Each gantry column carries a tool magazine on an arm. This part gives the arm its seat on the column.

- The column is a closed 350 mm square tube with 10 mm walls. No hand reaches inside. The seat belongs on its outer face.
- Datum: centre of the seat's outer face. It lies 100 mm from the column's middle, toward the magazine. The column's corners are rounded to a 20 mm radius.
- The arm's root is a 70 mm wide upright, 530 mm high and centred on the datum, on a flange that will copy this part's outline and holes.
- To be safe, count the magazine and arm with seven tools as 86 kg at the magazine's axis, 363 mm out from the seat and 490 mm to one side.
- The arm comes off for transport.
- 20 are needed a year.

Nuts cannot be held inside a closed column, and its 10 mm wall is thin for threads that are used again. So a 15 mm S235 plate is welded on, with M10 threads right through it.

The weight, 844 N, counted 490 mm to one side, twists the joint by 413 N m. Six threads, 450 mm apart over the height and 108 mm across, keep the corner screws to about 430 N from that twist. The outline is 140 × 530 mm: as high as the arm's root, and wide enough for a row of screws on each side of the 70 mm upright.

The plate is laser-cut from 20 mm steel, then drilled and tapped in a jig before it is welded to the column. Its long edge toward the magazine reaches 15 mm over the column's rounded corner and stands about 7 mm clear of it, so that gap is filled with weld. The column is then stress-relieved, the seat is milled down by 5 mm to leave the plate's 15 mm, and a tap cleans the threads.

CAD program (FreeCAD, mm):

```python
"""Magazine pad.

The origin is the middle of the plate, 7.5 mm behind the datum; x points out from the column and z up.
"""

import FreeCAD as App
import Part
from FreeCAD import Vector

X = Vector(1, 0, 0)
BOTH = (-1, 1)


def grid(us, vs):
    return [(u, v) for u in us for v in vs]


def either(*values):
    return [s * v for v in values for s in BOTH]


def row(count, pitch):
    return [(k - (count - 1) / 2) * pitch for k in range(count)]


ARM_ZS = (775, 1305)
ARM_PLATE = (140, 15)
ARM_SCREWS = grid(either(54), row(3, 225))


def holes(shape, d, points, way, depth):
    return shape.cut([Part.makeCylinder(d / 2, depth, p, way) for p in points])


def on_x(x, points):
    return [Vector(x, y, z) for y, z in points]


d = 10

height = ARM_ZS[1] - ARM_ZS[0]
piece = Part.makeBox(ARM_PLATE[1], ARM_PLATE[0], height,
                     Vector(-ARM_PLATE[1] / 2, -ARM_PLATE[0] / 2, -height / 2))
piece = holes(piece, d, on_x(ARM_PLATE[1] / 2, ARM_SCREWS), -X, ARM_PLATE[1])

result = piece
Part.show(result)
```
